We need the lower body of a pneumatic gripper. It holds the piston's air, up to 8 bar, and stands on the customer's plate. Heights count from the base, angles from jaw 1.

- Piston: 17.8 mm, O-ring 15 x 1.5 on a 15.5 root, lower stop at 3.3. Air enters at 3.3 to 4.8 to lift it and at 13.3 to 15 to lower it, through M3 side fittings (3 mm studs) or M3 base connections.
- Upper housing: 30 mm round, seated at 18, with a 17.9 spigot reaching down 3. M2 x 16 screws on a 24.2 circle at 120, 240 and 315 degrees enter it by 3.4.
- On a 23.5 circle: M3 through screws at 48, 168 and 288; 2 mm plate pins at 144 and 264; a 2.5 x 6 dowel at 144, standing 2 above the joint.
- Round 4 mm switches at 80 and 200, radius 12.4, slid in from below.

Keep it light. 1,500 a year.

The piston needs a hard, smooth bore in a light body, so this is 7075-T6 turned from bar, hard anodised and honed. At 1,500 a year a casting mould would save little, since bore, ports and faces need cutting anyway.

It is a cup: the 3.3 mm floor is both lower stop and seal, so no separate bottom is needed. Only base port A pierces it; the two M3 ports not in use, side or base, are shut with 3 mm set screws in thread sealant. The 18 mm bore leaves 0.8 mm of wall at its thinnest under pressure, beside the thread of base port B and behind the side ports; at 8 bar that is 0.8 x 9 / 0.8 = 9 MPa. A 30-degree ramp opens the bore's mouth to 18.8, wider than the fitted O-ring.

The side ports sit at 4 and 14 mm, inside the two air windows, with 1.2 mm airways. Base port A goes straight through the floor. Base port B rises in the wall and meets its side port behind the full thread, so a flush plug there leaves it open. The switch slots are 4.2 mm round with 3 mm mouths, whose lips hold the switch.

The part in CadQuery (millimetres):

```python
"""Cylinder housing. The lower half: a cup with the bore, the air ports and the mounting face. Origin on the base."""

import math
import cadquery as cq

BODY_D = 30
CYLINDER_H = 18
RIM = 0.25  # chamfer on the rims of both housings
LEAD = 0.3  # lead-in chamfer
JAWS = 3
JAW_PITCH = 360 / JAWS
BOLT_CIRCLE = 23.5
MOUNT_ANGLE = 48
MOUNT_D = 3.4
PIN_D, PIN_DEPTH, PIN_ANGLES = 2, 4.5, (144, 264)
TIE_CIRCLE = 24.2
TIE_ANGLES = (JAW_PITCH, 2 * JAW_PITCH, 315)  # clear of ports and sensor slots; the screws at 120 and 240 end 0.4 under the grease reliefs of the upper housing's jaw slots, so the counterbores must not go deeper
TIE_CLEAR_D = 2.4
TIE_CBORE_D = 4.2
TIE_CBORE_DEPTH = 5.4
DOWEL_L = 6
DOWEL_OUT = 2
DOWEL_ANGLE = PIN_ANGLES[0]
DOWEL_HOLE_D = 2.6  # the spigot centres; the dowel only clocks, and lies captive between two blind holes
DOWEL_SEAT_DEPTH = DOWEL_L - DOWEL_OUT
BORE_D, FLOOR = 18, 3.3
BORE_LEAD, BORE_LEAD_ANGLE = 0.7, 30  # ramp whose mouth is wider than the seals
PORTS = {"A": (10, 4), "B": (-20, 14)}
PORT_M, PORT_EDGE, SPOT_D, SPOT_DEPTH = 3, 0.2, 6.5, 0.5
PORT_THREAD, PORT_DEPTH, AIRWAY_D = 3.8, 4.7, 1.2  # full thread for a fitting's 3 mm stud or a flush plug, and the tap's lead behind it
BASE_PORT_R = {"A": 6.5, "B": 11.3}  # hose-free M3 ports under the side ports
RISER_R = 10.7  # base port B's airway enters side port B behind the full thread, where no plug can shut it
BASE_THREAD, BASE_DEPTH = 4.2, 5
SENSOR_ANGLES, SENSOR_R, SENSOR_D, SENSOR_MOUTH = (80, 200), 12.4, 4.2, 3
PITCH = {2: 0.4, 2.5: 0.45, 3: 0.5}
BASE = cq.Workplane("XY")
TOP = cq.Workplane("XY", origin=(0, 0, CYLINDER_H))
FROM_BELOW = cq.Workplane(cq.Plane((0, 0, 0), (1, 0, 0), (0, 0, -1)))  # y is flipped, so angles change sign


def polar(radius, angle, z=0):
    return (radius * math.cos(math.radians(angle)), radius * math.sin(math.radians(angle)), z)


def tap_drill(m):
    return m - PITCH[m]


def port_plane(name):
    """A side port's spot face, with z pointing out of the body."""
    angle, height = PORTS[name]
    return cq.Plane(polar(BODY_D / 2 - SPOT_DEPTH, angle, height), (0, 0, 1), polar(1, angle))


r, bore = BODY_D / 2, BORE_D / 2
flare = BORE_LEAD * math.tan(math.radians(BORE_LEAD_ANGLE))
housing = (
    cq.Workplane("XZ")
    .polyline([(0, 0), (r - RIM, 0), (r, RIM), (r, CYLINDER_H - RIM), (r - RIM, CYLINDER_H), (bore + flare, CYLINDER_H),
               (bore, CYLINDER_H - BORE_LEAD), (bore, FLOOR), (0, FLOOR)])
    .close()
    .revolve(360, (0, 0, 0), (0, 1, 0))
)

# Mounting holes, housing screws and locating holes
housing = (
    housing.copyWorkplane(BASE)
    .polarArray(BOLT_CIRCLE / 2, MOUNT_ANGLE, 360, JAWS)
    .circle(MOUNT_D / 2)
    .cutBlind(CYLINDER_H)
    .copyWorkplane(FROM_BELOW)
    .pushPoints([polar(TIE_CIRCLE / 2, -a) for a in TIE_ANGLES])
    .cboreHole(TIE_CLEAR_D, TIE_CBORE_D, TIE_CBORE_DEPTH)
    .pushPoints([polar(BOLT_CIRCLE / 2, -a) for a in PIN_ANGLES])
    .cskHole(PIN_D, PIN_D + 2 * LEAD, 90, PIN_DEPTH)
    .copyWorkplane(TOP)
    .pushPoints([polar(BOLT_CIRCLE / 2, DOWEL_ANGLE)])
    .cskHole(DOWEL_HOLE_D, DOWEL_HOLE_D + 2 * LEAD, 90, DOWEL_SEAT_DEPTH)
)

# Side ports: spot face, countersunk thread, core hole and airway into the bore
for name in PORTS:
    housing = (
        housing.copyWorkplane(cq.Workplane(port_plane(name)))
        .pushPoints([(0, 0)]).circle(SPOT_D / 2).cutBlind(2 * SPOT_DEPTH)
        .pushPoints([(0, 0)]).cskHole(PORT_M, PORT_M + 2 * PORT_EDGE, 90, PORT_THREAD)
        .pushPoints([(0, 0)]).hole(tap_drill(PORT_M), PORT_DEPTH)
        .pushPoints([(0, 0)]).hole(AIRWAY_D, r - bore)
    )

# Base ports: A goes through the floor, B rises in the wall to its side port
base_a = polar(BASE_PORT_R["A"], PORTS["A"][0])
base_b = polar(BASE_PORT_R["B"], PORTS["B"][0])
riser = polar(RISER_R, PORTS["B"][0])
housing = (
    housing.copyWorkplane(BASE)
    .pushPoints([base_a]).circle(PORT_M / 2).cutBlind(FLOOR)
    .pushPoints([base_b]).circle(PORT_M / 2).cutBlind(BASE_THREAD)
    .pushPoints([base_b]).circle(tap_drill(PORT_M) / 2).cutBlind(BASE_DEPTH)
    .pushPoints([riser]).circle(AIRWAY_D / 2).cutBlind(PORTS["B"][1])
)

# Sensor slots
slot = (
    cq.Workplane("XY")
    .moveTo(SENSOR_R, 0)
    .circle(SENSOR_D / 2)
    .extrude(CYLINDER_H)
    .moveTo(SENSOR_R + SENSOR_D / 2, 0)
    .rect(SENSOR_D, SENSOR_MOUTH)
    .extrude(CYLINDER_H)
)
for angle in SENSOR_ANGLES:
    housing = housing.cut(slot.rotate((0, 0, 0), (0, 0, 1), angle))

result = housing
```
